Stones and cut stubs that pass between a small robot's tracks scrape the sloping front of its nose, just below the lamp. This part takes those scrapes in place of the painted 1.5 mm steel skin. The face is flat and 297 mm wide, and runs back under the robot from top to bottom, 30° from upright. Measured down the face from the lamp's middle, the lamp opening ends at 19 mm and the face ends at 64 mm. The part must not cover the opening, and no holes may be made in the skin. It lives outdoors in rain and mud. Thirty are needed a year.

With no holes allowed, the pad is glued on, so it needs a broad flat back. The same back makes a good printing bed, and at 30 a year a printed PETG piece needs no tool.

The pad is 290 mm wide and 42 mm high, and is glued from 21 to 63 mm below the lamp's middle. That leaves 3.5 mm of paint bare on either side, 2 mm above and 1 mm below. A pad of 124 mm by 23 mm would fit more easily, but would leave 86 mm bare on either side and 20 mm below. The pad stands 5 mm proud, so a stub that slides along the face there meets plastic before paint. At the ends and below, a straight rim of 1.5 mm gives the glued edge some thickness. Above it these three sides lean in by 12°, and the print needs no support.

The upper side is a ramp. As the robot drives on, a stub slides down the face, and it would catch on a side that leaned in by only 12°, which stands at 78° to the face. The ramp starts right at the skin, with no rim on that side, or stubs would still catch on a 1.5 mm step. It climbs the 5 mm over 38 mm of the height, at 7.5° to the face, and so is still 30 - 7.5 = 22.5° from upright. With a friction of 0.4, which plastic can have on dry wood or stone, a stub slides down only where the slope is more than 22° from upright. A pad 10 mm thick would need a ramp at 15° to the face, which is only 15° from upright, and dry stubs could jam on it. The pad prints on its back, laid diagonally on a 256 mm bed.

CAD program (CadQuery, mm):

```python
"""Chin pad. The origin is the middle of its glued back, 42 mm down the face from the lamp's middle; +y points up the face, +z away from it."""

import cadquery as cq

CHIN = (290, 42, 5)
RAMP = 38  # the upper side climbs to the full thickness over this length, at 7.5 degrees to the face


w, h, t = CHIN
pad = (
    cq.Workplane("XY")
    .rect(w, h)
    .extrude(1.5)
    .faces(">Z")
    .workplane()
    .rect(w, h)
    .extrude(t - 1.5, taper=12)
)

# The ramp starts right at the skin, so the cut takes the upper rim away
ramp = (
    cq.Workplane("YZ")
    .polyline([(h / 2 + RAMP, -t), (h / 2 + RAMP, 2 * t), (h / 2 - 2 * RAMP, 2 * t)])
    .close()
    .extrude(w, both=True)
)

result = pad.cut(ramp)
```
